In a small hollow servo motor, this plate holds stator, guide tube and sensor board together, so that all can be wired before the housing goes on. Distances run rearward from its front face.

- Housing: pocket Ø45.8, bearing on the front face. Four M3 screws on a 28 mm circle at 45° reach 5.3 mm.
- Guide tube Ø19.99 passes through; its collar, Ø22.6, is pulled against the front face.
- Stator sleeve, Ø24.4 outside, bears on the rear. A 2.5 mm dowel at 12.3 mm radius on +y sets its angle.
- An M3 × 6 set screw with dog point, 2.5 mm from the front face on −y, enters a slot in the tube.
- Board: front side at 8.9, M2 × 5 screws through 1.6 mm at 60°, 180° and 300° on a 39.4 mm circle.
- Wires and a plug pass on +x, from x = 13 outward.
- Stator heat and 315 N of thrust go through the plate. 1,000 a year.

Heat has to cross this plate from stator to housing, so it is aluminium 6061-T6. Front face and bore are turned in one chucking, which keeps them square; the posts and the flat are milled.

The plate is 5 mm thick. That gives the M3 housing screws 5 mm of thread, and leaves 0.8 mm on each side of the 3.4 mm access hole through which the set screw enters from the rim. The set screw's own thread starts 6 mm in.

Three posts, 4.8 mm across and 3.9 mm high, are milled in one piece with the plate and carry the board without loose spacers. Their M2 threads are 4 mm deep, for the 3.4 mm of screw that passes the board.

The outside is 44.6 mm, 0.6 mm clear of the pocket all round. A flat at x = 12.7 clears the wires by 0.3 mm. The dowel's hole is 0.02 mm under size, for a press fit.

CAD program (CadQuery, mm):

```python
"""Carrier plate. The origin is the middle of its rear face and z runs forward: the front face is at z = 5, the posts reach to z = -3.9."""

import math
import cadquery as cq

EDGE = 0.3  # broken edges
M2 = (2, 0.4)
M3 = (3, 0.5)
CARRIER_CIRCLE = 28
CARRIER_HOLE = 3.4
BEARING_BORE = 20
PLATE_D, PLATE_T, PLATE_FLAT = 44.6, 5, 12.7  # the flat leaves room for signal plug and phase leads
POST_D, POST_H = 4.8, 3.9  # three posts carry the board
BOARD_CIRCLE, BOARD_FIRST, BOARD_TAP = 39.4, 60, 4
DOWEL_D = 2.5
DOWEL_AT = 12.3
DOWEL_TURN = 90
SET_SCREW_SUNK = 6


def core(thread):
    """Tap drill of a thread."""
    return round(thread[0] - thread[1], 2)


def polar(radius, angle):
    return radius * math.cos(math.radians(angle)), radius * math.sin(math.radians(angle))


def tapped(points, thread, deep):
    """A blind tapped hole at each point, drilled two and a half pitches deeper."""
    return (
        points.cskHole(thread[0], thread[0] + 0.1, 90, deep)
        .pushPoints(BOARD_SCREWS)
        .hole(core(thread), deep + 2.5 * thread[1])
    )


BOARD_SCREWS = [polar(BOARD_CIRCLE / 2, BOARD_FIRST + 120 * k) for k in range(3)]

flat = cq.Workplane("YZ", origin=(PLATE_FLAT, 0, 0)).rect(2 * PLATE_D, 4 * PLATE_T).extrude(PLATE_D)

set_screw = (
    cq.Workplane("XZ", origin=(0, 0, PLATE_T / 2))
    .circle(M3[0] / 2)
    .extrude(PLATE_D / 2)
    .faces("<Y")
    .workplane(offset=-SET_SCREW_SUNK)
    .circle(CARRIER_HOLE / 2)
    .extrude(2 * SET_SCREW_SUNK)
)

plate = (
    cq.Workplane("XY")
    .circle(PLATE_D / 2)
    .circle(BEARING_BORE / 2)
    .extrude(PLATE_T)
    .faces(">Z")
    .edges()
    .chamfer(EDGE)
    .cut(flat)
    .polarArray(CARRIER_CIRCLE / 2, 45, 360, 4)
    .circle(M3[0] / 2)
    .cutThruAll()
    .pushPoints([polar(DOWEL_AT, DOWEL_TURN)])
    .circle((DOWEL_D - 0.02) / 2)
    .cutThruAll()
    .cut(set_screw)
    .pushPoints(BOARD_SCREWS)
    .circle(POST_D / 2)
    .extrude(-POST_H)
)

post_ends = plate.faces("<Z").workplane(origin=(0, 0, 0))
result = tapped(post_ends.pushPoints(BOARD_SCREWS), M2, BOARD_TAP)
```
